We need the top of the fork that holds a driven, steered wheel under a 575 kg painting robot, 400 a year. Take the steering axis and the underside of the steering gear above as datum, with x in the rolling direction: the gear has a 39.7 mm boss standing 3 mm down, and M8 threads at x = ±36, y = ±28. Two 10 mm thick legs, 86 mm wide and 84 mm apart inside, will be welded underneath. The tyre's top lies 24 mm below the datum, and a 7 mm motor cable comes down the axis and must leave forward without touching it. One wheel may carry 2.8 kN, with a side force of 2 kN at the floor, 284 mm below the datum.

The side force decides the thickness. With a 12 mm plate it acts 272 mm below the underside: 2 kN × 272 mm = 544 N m. If the axle doesn't stiffen the legs, each bends under 1 kN at the axle, 142 mm below the plate, and brings 142 N m into it. The other 260 N m are a couple of 2.8 kN at 94 mm. The pulled leg bends the plate over the screws, 19 mm away. At that line 72 mm of width remains between the holes, so the stress is (142,000 + 2,800 × 19) / (72 × 12² / 6) = 113 MPa. S235 is ample and welds easily to the legs.

Twelve millimetres also leaves 12 mm over the tyre. The cable can't safely use that gap, so a 9 mm slot runs from the centre hole to the front edge and lets it lie within the plate. The slot is open below: a 2 mm steel strap across it, held by the two front screws, keeps the cable off the tyre.

The outline is 90 × 104 mm: flush with the legs' outer faces, and 2 mm past their edges on each side for the weld. A 40 mm hole centres the plate on the boss, and four 9 mm holes take the screws. Profile and slot are laser-cut and the screw holes drilled.

The part in CadQuery (millimetres):

```python
"""Fork crown. z = 0 is its underside; its top, at z = 12, lies against the steering gear."""

import cadquery as cq

CLEAR = {3: 3.4, 4: 4.5, 5: 5.5, 6: 6.6, 8: 9, 10: 11, 12: 13.5}
FORK = dict(gap=84, t=10, w=90, crown=12, pilot=40, screws=(72, 56), way=9)

crown = (
    cq.Workplane("XY")
    .box(FORK["w"], FORK["gap"] + 2 * FORK["t"], FORK["crown"], centered=(True, True, False))
    .edges("|Z")
    .fillet(2)
)
crown = crown.cut(cq.Workplane("XY").circle(FORK["pilot"] / 2).extrude(FORK["crown"]))
crown = crown.cut(
    cq.Workplane("XY").box(FORK["w"] / 2, FORK["way"], FORK["crown"], centered=(False, True, False))
)  # for the hub's cable
crown = crown.cut(
    cq.Workplane("XY")
    .rarray(*FORK["screws"], 2, 2)
    .circle(CLEAR[8] / 2)
    .extrude(FORK["crown"])
)

result = crown
```
